- Half of the case for one rear wheel's drive in a small toy car. All shafts lie in the joint plane. The same piece must serve as the lid on the car's left and, turned over, as the base on its right.
- Datum: car's centre line (x) and rear axle (y).
- Output gear, 12.4 mm across, at y 0, x 2 to 7.8; its 1.8 mm journal and axle run in the case.
- Two double gears, 10.6 and 3.5 mm across, on 1 × 8 mm pins: y −7.35, x 2.05 to 7.8; y −13.8, x 6 to 11.75. The larger gear of each lies 4 to 5.5 mm from its inboard end.
- Motor, 6 × 14 mm, at y −7.35 from x 13.5 outboard. It runs warm.
- Body posts, 3.6 mm, at (16, 4.3) and (3.1, −19.3), ending 1.2 mm from the joint. They take 1.7 × 6 mm screws with 3.2 mm heads, which pass through both halves.
- The other half has 1.2 mm holes at (19.9, 4.3) and (2.2, −15.3).
- Loose leads lie near the axle out to x 31.
- Keep within 8 mm of the joint. Stall torque at the wheel: 7.9 mN·m. 400,000 a year.

With every shaft in the joint plane, all rooms and bearing seats are open half-cylinders. Injection moulding in ABS forms them on one core, which keeps the gear centres true, and gears and motor can simply be laid in.

The case is a 0.95 mm skin that follows the gears with 0.4 mm of room, so it stays within 7.6 mm of the joint. Bosses on either side of the output gear, 1.6 mm long, carry its journal and the axle in 1.9 mm bores. At stall the last mesh pushes with 7.9 / 6 = 1.3 N, which plain moulded seats can bear.

Two ribs, 1 mm wide and bored 5.92 mm, crush onto the 6 mm motor as the halves are screwed together. Elsewhere the seat is relieved, and two windows let heat out.

Each 1.2 mm ear has a ring, 0.6 mm high. It nests on a body post when the piece is a base and takes a screw's head when it is a lid. Two tapered pegs locate the other half. A half-tube runs out to x 31 and keeps leads off the axle.

The part in FreeCAD (millimetres):

```python
"""Gearbox half A. The lid of the left gearbox and, turned over, the base of the right one. Its pegs locate half B."""

import math
import FreeCAD as App
import Part
from FreeCAD import Vector

DRAFT = 1.0
CLEAR_D = 1.9
BOSS_D = 3.6
NEST = 0.6  # depth to which a boss nests in its mate
MODULE = 0.3
SHIFT = 0.3
DRIVE_PINION, DRIVE_GEAR, OUTPUT_GEAR = 9, 34, 40
BORE = 2
REAR_AXLE_D = 1.8
CRUSH = 0.08
END_PLAY = 0.15
EAR_R = 2.7
WHEEL_MOTOR = (6, 14, 0.8, 3.6)
SECOND_Y = -MODULE * (DRIVE_PINION + OUTPUT_GEAR) / 2  # motor and second pin; the bearings' play gives these meshes their room
FIRST_Y = SECOND_Y - MODULE * (DRIVE_PINION + DRIVE_GEAR) / 2
BOX_X, BOX_WALL, BOX_SKIN, BOX_END, PIN_D, PIN_L = 0.3, 1.6, 0.95, 1.05, 1, 8
COMPOUND_L = 5.75
SECOND_X, FIRST_X = BOX_X + BOX_WALL + END_PLAY, 6  # inboard ends of the two compound gears
WHEEL_MOTOR_X = FIRST_X + COMPOUND_L + END_PLAY + BOX_WALL
BOX_SCREWS, BOX_EAR = [(16, 4.3), (3.1, -19.3)], 1.2
BOX_PEGS, BRIDGE_X, GUARD_X = [(19.9, 4.3), (2.2, -15.3)], (14, 21.5), 31  # to there a tube keeps the tail lamp's leads off the axle


def lean(height, draft=DRAFT):
    return abs(height) * math.tan(math.radians(draft))


def post(at, d, z0, z1, draft=DRAFT):
    """A round post or hole, d across at z0, that grows by its draft toward z1."""
    base = Vector(at[0], at[1], z0)
    if not draft:
        return Part.makeCylinder(d / 2, z1 - z0, base)
    return Part.makeCone(d / 2, d / 2 + lean(z1 - z0, draft), z1 - z0, base)


def block(xs, ys, z0, z1, draft=DRAFT):
    """A block or pocket, xs by ys at z0, that grows by its draft toward z1."""
    (x0, x1), (y0, y1) = xs, ys
    g = lean(z1 - z0, draft)
    # A wedge tapers along y, so it is drawn lying down and then stood up
    wedge = Part.makeWedge(x0, z0, -y1, -y1 - g, x0 - g, x1, z1, -y0, -y0 + g, x1 + g)
    return wedge.rotated(Vector(0, 0, 0), Vector(1, 0, 0), 90)


def rod(d, y, x0, x1):
    """A cylinder along x at the joint. Drawn toward -x, it has its seam underneath."""
    return Part.makeCylinder(d / 2, x1 - x0, Vector(x1, y, 0), Vector(-1, 0, 0))


def about(middle, size):
    return middle - size / 2, middle + size / 2


def drum(y, r, x0, x1):
    """Half a cylinder along x above the gearbox's joint, with draft on its ends."""
    return rod(2 * r, y, x0, x1).common(block((x0, x1), about(y, 4 * r), 0, r + 1, -0.7))


def ear(x0, y0, x1, y1):
    """A flat ear on the joint, with round corners."""
    plate = Part.makeBox(x1 - x0, y1 - y0, BOX_EAR, Vector(x0, y0, 0))
    corners = [e for e in plate.Edges if e.BoundBox.ZLength > BOX_EAR / 2]
    return plate.makeFillet(0.8, corners)


def tip_radius(count, shift):
    return MODULE * (count / 2 + 1 + shift)


BIG_R, SMALL_R, OUTPUT_R = (tip_radius(*gear) + 0.4 for gear in ((DRIVE_GEAR, -SHIFT), (DRIVE_PINION, SHIFT), (OUTPUT_GEAR, -SHIFT)))
SECOND_ROOM, FIRST_ROOM = ((x - END_PLAY, x + COMPOUND_L + END_PLAY) for x in (SECOND_X, FIRST_X))
WEB_X, MOTOR_END = SECOND_ROOM[1] + BOX_WALL, WHEEL_MOTOR_X + WHEEL_MOTOR[1]


def gearbox_rooms():
    """Rooms for the gears and the motor, and the seats of the axle and the two pins."""
    can, length, *_ = WHEEL_MOTOR
    rooms = [drum(0, OUTPUT_R, *SECOND_ROOM), drum(SECOND_Y, BIG_R, *SECOND_ROOM), drum(FIRST_Y, SMALL_R, *FIRST_ROOM)]
    rooms += [drum(FIRST_Y, BIG_R, WEB_X, FIRST_ROOM[1]), drum(SECOND_Y, SMALL_R, WEB_X, WHEEL_MOTOR_X + 1)]
    rooms += [rod(can - CRUSH, SECOND_Y, WHEEL_MOTOR_X, MOTOR_END), drum(SECOND_Y, can / 2 - 1, MOTOR_END - 1, MOTOR_END + 2)]
    # Relieved, but for two ribs that the lid's screws crush onto the can
    rooms += [rod(can + 0.1, SECOND_Y, WHEEL_MOTOR_X + a, WHEEL_MOTOR_X + b) for a, b in ((0, 1.5), (2.5, 8), (9, length + 0.2))]
    rooms += [rod(REAR_AXLE_D + 0.1, 0, 0, WEB_X), rod(BORE + 0.6, 0, WEB_X, GUARD_X + 1)]
    rooms += [rod(PIN_D, y, *about(sum(room) / 2, PIN_L + 0.1)) for y, room in ((SECOND_Y, SECOND_ROOM), (FIRST_Y, FIRST_ROOM))]
    return rooms[0].multiFuse(rooms[1:])


def gearbox_half():
    """A skin round the gears, with a boss at each shaft. The ring on each ear nests on a post of the lower shell or, on the lid, takes a screw's head."""
    second_skin, first_skin = ((a - BOX_END, b + BOX_END) for a, b in (SECOND_ROOM, (WEB_X, FIRST_ROOM[1])))
    skins = [drum(0, OUTPUT_R + BOX_SKIN, *second_skin), drum(SECOND_Y, BIG_R + BOX_SKIN, *second_skin), drum(FIRST_Y, BIG_R + BOX_SKIN, *first_skin)]
    skins += [drum(y, BORE / 2 + BOX_SKIN, BOX_X, WEB_X) for y in (0, SECOND_Y)]
    skins.append(drum(FIRST_Y, SMALL_R + BOX_SKIN, FIRST_ROOM[0] - BOX_WALL, WHEEL_MOTOR_X))
    skins += [drum(SECOND_Y, WHEEL_MOTOR[0] / 2 + 0.05 + BOX_SKIN, SECOND_ROOM[1], MOTOR_END + 1.2), drum(0, BORE / 2 + 0.3 + BOX_SKIN, BRIDGE_X[0], GUARD_X)]
    skins.append(ear(BRIDGE_X[0], SECOND_Y, BRIDGE_X[1], BOX_SCREWS[0][1] + 1.6))
    skins.append(ear(second_skin[0] + 0.1, BOX_SCREWS[1][1], second_skin[0] + 4.1, SECOND_Y))
    skins += [post(at, 2 * EAR_R - 0.1, 0, BOX_EAR + NEST, 0) for at in BOX_SCREWS]
    half = skins[0].multiFuse(skins[1:]).removeSplitter()
    for at in BOX_SCREWS:
        half = half.cut(post(at, BOSS_D + 0.15, BOX_EAR, BOX_EAR + NEST, 8))
    for a, b in ((3.5, 7.7), (9.3, 13.3)):
        half = half.cut(block((WHEEL_MOTOR_X + a, WHEEL_MOTOR_X + b), about(SECOND_Y, 4.8), 1, 5))  # to cool the motor
    half = half.cut(gearbox_rooms())
    for at in BOX_SCREWS:
        half = half.cut(post(at, CLEAR_D, 0, BOX_EAR, 0))
    return half.removeSplitter()


half = gearbox_half()
pegs = [post(at, 1.1, -BOX_EAR + 0.1, 0, 3) for at in BOX_PEGS]

result = half.multiFuse(pegs).removeSplitter()
Part.show(result)
```
